The blade of a snow plough robot is raised by an electric actuator. Two equal posts on the frame hold the actuator's rear eye between them. Design the post; one robot has two, so 400 are needed a year.

Datum: the centre of the eye's pin.
- The pin is 9.8 mm across and lies crosswise. The posts' inner faces stand 22 mm apart.
- Straight below runs a crosswise steel tube, 40 mm square, its top face 150 mm under the datum. The post stands on it.
- The actuator pulls or pushes with 2,000 N, half on each post, along the machine and within 10° of level. It swings about 1° on the pin.
- Keep within 50 mm behind the datum, where cable glands begin.
- It sits under a cover, in damp and frost.

The load is nearly level and acts 150 mm above the tube, so the post is a short cantilever with 1,000 N × 150 mm = 150 N m at its foot. A flat plate standing along the pull takes that on edge, over its full width. It is laser-cut from 5 mm S235 and welded on.

The outline widens from 30 mm at the eye to 64 mm at the foot, so the bending stress stays near 44 MPa over the lower part. At the pin, 1,000 N on 10 × 5 mm is 20 MPa.

Two prongs, 12 mm wide and 30 mm long, reach down over the tube's front and back. The 40.4 mm gap between them places the post fore and aft on the tube and gives the weld length on two more faces. The hole is laser-cut at 9 mm; after welding it is drilled and reamed through both posts to the 10 mm drawn, so that they line up.

CAD program (CadQuery, mm):

```python
"""Actuator post, drawn lying flat: x along the machine, y up. Origin on the axis of the eye's pin, in one face of the plate"""

from math import acos, atan2, cos, hypot, sin
import cadquery as cq

PLATE = 5
TUBE = 40
LONG_Z = 270
POST_Z = 440
CLEVIS_D = 10
EYE_R = 15

foot, half = LONG_Z + TUBE / 2 - POST_Z, TUBE / 2 + 0.2
edge = half + 12

# where the straight flank from the foot touches the round of the eye
touch = atan2(foot, edge) + acos(EYE_R / hypot(edge, foot))
tx, ty = EYE_R * cos(touch), EYE_R * sin(touch)

post = (
    cq.Workplane("XY")
    .moveTo(-tx, ty)
    .lineTo(-edge, foot)
    .lineTo(-edge, foot - 30)
    .lineTo(-half, foot - 30)
    .lineTo(-half, foot)
    .lineTo(half, foot)
    .lineTo(half, foot - 30)
    .lineTo(edge, foot - 30)
    .lineTo(edge, foot)
    .lineTo(tx, ty)
    .threePointArc((0, EYE_R), (-tx, ty))
    .close()
    .extrude(PLATE)
    .faces(">Z")
    .workplane(origin=(0, 0, PLATE))
    .hole(CLEVIS_D)
)

result = post
```
